A rover's battery sits in a tray that also closes its belly. This part keeps dry sand and dust out between the tray's rim and a flat ledge of the hull.

- The rim is 2.5 mm wide round an opening of 57 × 69 mm, with outer corners of 2.5 mm radius.
- Four stops on the tray, 6 mm across, hold rim and ledge 1.4 mm apart. From the tray's middle they stand at x = ±34.5 mm and y = -41 and 29 mm.
- The tray is plastic and held at four points, so the joint must close under light pressure.
- It is opened for every battery change and must seal again.
- Two a year.

Light pressure and repeated opening ask for something soft that springs back, and dust asks for closed cells. So I take closed-cell foam sheet, 2 mm thick. The stops squeeze it to 1.4 mm, which is 30%, however hard the screws are tightened.

It is one closed frame, so there is no butt joint for dust to find. The width of 2.5 mm uses the whole rim. That gives 62 × 74 mm outside, and leaves 0.5 mm to the nearest stops. The frame is glued to the tray's rim, so the foam can't slip, climb onto them and hold the tray off, and it stays in place at every battery change. A laser cuts it straight from the drawing, with no die to make.

The part in OpenSCAD (millimetres):

```openscad
// Hatch gasket.

$fn = 96;

GASKET_T = 2;
PACK_W = 56;
PACK_L = 68;
CRADLE_WALL = 2.5;
CRADLE_PLAY = 0.5;
CRADLE_W = PACK_W + 2 * CRADLE_PLAY;  // inside
CRADLE_L = PACK_L + 2 * CRADLE_PLAY;
width = CRADLE_W;
length = CRADLE_L;
rim = CRADLE_WALL;
corner = CRADLE_WALL;

module gasket() {
    linear_extrude(GASKET_T)
        difference() {
            offset(r = corner)
                square([width + 2 * (rim - corner), length + 2 * (rim - corner)], center = true);
            square([width, length], center = true);
        }
}

gasket();
```
